Design the bearing hub for the main pivots of a palletizing arm. Each sits in a fork, on a 40 mm pin, and is welded into a pair of link plates whose ends are rounded to 55 mm radius or more.

Measure along the pin from the fork's middle:
- The fork's cheeks stand at ±70; keep at least 1.5 mm off them.
- Against each cheek is an 11 mm spacer, 50 across, on which a seal (50 × 68 × 8) runs.
- Next comes a taper roller bearing, 40 × 68 × 19. Its cage needs 4 mm of room behind the cup, inside 60 mm diameter.
- A loose sleeve, 46 across, keeps the two inner rings apart.

The worst pivot carries 20 kN across the pin, and 30 in a hard stop, while it rocks slowly. Carton dust about. Greased for life. 600 a year.

Welding comes first and accuracy second: the hub is turned from S355 tube, welded into its plates, and then bored for a bearing from each side, the second seat clocked on the first.

Its length is 136, which leaves 2 mm to each cheek. Each end has one 68 mm bore, 28 deep, that takes both seal and bearing, with 0.04 of interference and a lead-in. It ends on a shoulder that opens to 60 and backs the cup. That 60 bore runs on for 4 mm, for the cage.

Between the two ends the bore narrows to 46.5. This land keeps the loose sleeve in line, so the pin finds its way through on assembly.

Outside it is 90 across. That leaves an 11 mm wall round the bearings, stiff enough to weld, and 10 mm of plate outside it at a 55 mm end.

CAD program (CadQuery, mm):

```python
"""Long hub."""

import cadquery as cq

LEAD_IN = 0.5
TIGHT = 0.04
FORK = 140
PIVOT_GAP = 2
PIVOT_HUB = 90
PIVOT_BORE = 68
PIVOT_SHOULDER = 60
BEARING_T = 19
CONE_DEPTH = 9
SLEEVE_PLAY = 0.5
SLEEVE_OD, CAGE_ROOM = 46, 4  # the largest abutment on a cone's small face, and the room that its cage needs behind the cup
LONG_HUB_L = FORK - 2 * PIVOT_GAP
SEAT_DEPTH = CONE_DEPTH + BEARING_T

length = LONG_HUB_L

end, r, cup, e = length / 2, PIVOT_HUB / 2, (PIVOT_BORE - TIGHT) / 2, LEAD_IN
land = end - SEAT_DEPTH - CAGE_ROOM
upper = [
    (r, end - e),
    (r - e, end),
    (cup + e, end),
    (cup, end - e),
    (cup, end - SEAT_DEPTH),
    (PIVOT_SHOULDER / 2, end - SEAT_DEPTH),
    (PIVOT_SHOULDER / 2, land),
    ((SLEEVE_OD + SLEEVE_PLAY) / 2, land),
]

result = (
    cq.Workplane("XZ")
    .polyline(upper + [(x, -z) for x, z in upper[::-1]])
    .close()
    .revolve(360, (0, 0, 0), (0, 1, 0))
)
```
